Two hinge frames splay out under a floating turbine's hull, each leaning 40° from the vertical, and the heavy legs that hang from them try to swing inward. This piece holds the frames apart. Taking the hull's axis as datum, it lies level across the hull, 2,100 mm below the axis, where the frames' flat inner faces are 1,074 mm to each side of the middle. In each face a slot, 24 mm wide and 19 mm deep, through which the plate is welded to a rib behind it, runs in under this piece's edge. If it had to hold both legs sideways alone, it would be pressed with about 520 kN. It stays under water for years, in a stream of up to 3.5 m/s. One is needed a year.

A strut in a stream should resist buckling equally in every direction, so this is a round tube: S355 pipe, 165.1 mm across with an 11.11 mm wall. Its 5,375 mm² turn 520 kN into 97 MPa. Over 2.15 m its Euler load is about 7 MN, so buckling doesn't govern.

Stock pipe only has to be sawn. Both ends are mitred at 40°, in opposite directions, to lie flat on the leaning frames. The length is 2,148 mm on the centre line.

The ends stay plain, without plates or feet. The slot under each end must be welded full and ground flush before the pipe is set on it, or the sea gets in there. Welded all round to the frames, the pipe is then closed, and its inside needs no paint.

CAD program (CadQuery, mm):

```python
"""Tie bar. Drawn along z from the centre of one end; +x, its shorter side, is up once it is fitted."""

import math
import cadquery as cq

T19 = 19.05
T38 = 38.1
TILT = 40
CHEEK_Z = 400
RIB_H = 69.85
TIE_D, TIE_T, TIE_Z = 165.1, 11.11, -2100


def sin(degrees):
    return math.sin(math.radians(degrees))


def cos(degrees):
    return math.cos(math.radians(degrees))


def tan(degrees):
    return math.tan(math.radians(degrees))


CHEEK_BACK = CHEEK_Z + T38 + RIB_H + T19
TIE_HALF = (-TIE_Z - CHEEK_BACK * sin(TILT)) * tan(TILT) - CHEEK_BACK * cos(TILT)
length = 2 * TIE_HALF
start = TILT
end = -TILT

# Side view of the bar between its two sloping ends, wider than the pipe
side = (
    cq.Workplane("XZ")
    .polyline(
        [
            (-TIE_D, -TIE_D * tan(start)),
            (TIE_D, TIE_D * tan(start)),
            (TIE_D, length + TIE_D * tan(end)),
            (-TIE_D, length - TIE_D * tan(end)),
        ]
    )
    .close()
    .extrude(TIE_D, both=True)
)

result = (
    cq.Workplane("XY")
    .workplane(offset=-TIE_D)
    .circle(TIE_D / 2)
    .circle(TIE_D / 2 - TIE_T)
    .extrude(length + 2 * TIE_D)
    .intersect(side)
)
```
